- Fixed half of a centrifuge's lid hinge.
- Datum: rotor axis and deck surface; x rearward, y left, z up, mm.
- Two loose pins, 3 diameter and 10 long, on an axis at x 91.5, z 13, centred near y ±41.5. The lid's forks leave 3.6 between them there.
- The lid opens 100° and must stop on this part. The edge that arrives lies 4.2 behind and 4.5 above the pins when shut.
- Deck pocket: 2.5 deep, 126.4 wide, from radius 85.3 to x 96, and nowhere farther forward than x 70.8. The lid's foam seal crosses it, so the top must be flush.
- Steel plate at z -5, with M4 threads at (85, ±56); the deck has 9.2 holes above them.
- Loads with the locked lid pulled: 188 N down at the left pin, 172 N up at the right.
- Wiped with ethanol. 4,000 a year.

Two upright lugs on a thin, curved plate suit zinc die casting: one shot gives the outline, the bosses and the stop faces.

The plate is 2.5 mm thick and fills the deck's pocket flush. Two 8 mm bosses under it pass through the deck to the steel, so the M4 countersunk screws clamp metal on metal and the plastic can't creep beneath them. The countersinks are 9.4 mm wide, the size of an ISO 7046 M4 head at its theoretical sharp edge, so the heads lie flush; in 7.6 mm countersinks they would stand up to 0.9 mm proud. The cones end 2.5 mm down, level with the plate's underside, and leave the bosses whole around their 4.4 mm holes.

Each lug is 3.4 mm thick at the foot and about 2.9 mm at the pin, from draft, so it runs freely between the forks. Its top is rounded to 3.6 mm radius around a 3.05 mm hole, drilled through both lugs in one line. The 172 N pull upward meets two walls of 2.1 x 2.9 mm, about 14 MPa.

The back of the lugs is the stop. It stands 3.6 mm behind the pins and slopes out slightly toward the foot, where the lid's edge meets it at 100 degrees.

The model, in build123d:

```python
"""Hinge plate. X and Y are the brief's; Z counts from the bench, so the deck surface lies at Z = 238."""

import math
from build123d import *

def tan(degrees):
    return math.tan(math.radians(degrees))


def mirrored(*points):
    return [(x, side * y) for x, y in points for side in (1, -1)]


WALL, DRAFT = 2.5, 1
TOWER = 192
TOWER_Z = 235.5
FLANGE_Z = TOWER_Z - WALL  # top of the steel plate, on which the bosses stand
DECK_Z = TOWER_Z + WALL
THROAT_R = 83
HINGE_X = 91.5
HINGE_Z = 251
HINGE_Y, HINGE_T, HINGE_BORE, HINGE_SCREWS = 41.5, 3.4, 3.05, mirrored((85, 56))


def turned(profile):
    """A round body from its half section, as (radius, z)."""
    with BuildPart() as part:
        with BuildSketch(Plane.XZ):
            Polygon(*profile, align=None)
        revolve(axis=Axis.Z)
    return part.part


def pad(length, width, root, end, corner=0.5, draft=DRAFT):
    """A drafted block that has these sizes at its end and grows toward its root."""
    with BuildPart() as part:
        for z, more in ((root, abs(end - root) * tan(draft)), (end, 0)):
            with BuildSketch(Plane.XY.offset(z)):
                RectangleRounded(length + 2 * more, width + 2 * more, corner + more)
        loft(ruled=True)
    return part.part


def boss(d, root, end, draft=DRAFT):
    """A drafted pin of diameter d at its end."""
    return turned([(0, root), (d / 2 + abs(end - root) * tan(draft), root), (d / 2, end), (0, end)])


def hinge_outline(more):
    with BuildSketch() as sketch:
        with Locations((TOWER / 2, 0)):
            Rectangle(25 + more, 126 + 2 * more, align=(Align.MAX, Align.CENTER))
        Circle(THROAT_R + WALL - more, mode=Mode.SUBTRACT)
    return sketch.sketch


def hinge_casting():
    reach = 3.6  # the lid's top edge stops on the lug's back
    with BuildPart() as part:
        with BuildSketch(Plane.XY.offset(DECK_Z)):
            add(hinge_outline(0))
        extrude(amount=-WALL)
        with BuildPart(mode=Mode.PRIVATE) as lug:
            with BuildSketch(Plane.XZ):
                with Locations((HINGE_X, HINGE_Z)):
                    Circle(reach)
                rise = HINGE_Z - DECK_Z
                Polygon((HINGE_X - 8, DECK_Z), (HINGE_X + reach + rise * tan(1.2), DECK_Z), (HINGE_X + reach, HINGE_Z), (HINGE_X - reach, HINGE_Z), align=None)
            extrude(amount=HINGE_T, both=True)
            add(pad(2 * TOWER, HINGE_T - 2 * (rise + reach) * tan(DRAFT), DECK_Z, HINGE_Z + reach), mode=Mode.INTERSECT)
        with Locations(mirrored((0, HINGE_Y))):
            add(lug.part)
        with Locations(HINGE_SCREWS):
            add(boss(8, TOWER_Z, FLANGE_Z, 2))
        fillet([e for face in part.faces().filter_by(Plane.XY) for wire in face.inner_wires() for e in wire.edges() if e.center().X < HINGE_X + reach], 0.5)
        with Locations([(*p, DECK_Z) for p in HINGE_SCREWS]):
            CounterSinkHole(2.2, 4.7, counter_sink_angle=90)  # sinks an ISO 7046 M4 head flush
    return part.part


with BuildPart() as part:
    add(hinge_casting())
    with Locations(Location((HINGE_X, 0, HINGE_Z), (90, 0, 0))):
        Cylinder(HINGE_BORE / 2, TOWER, mode=Mode.SUBTRACT)

result = part.part
```
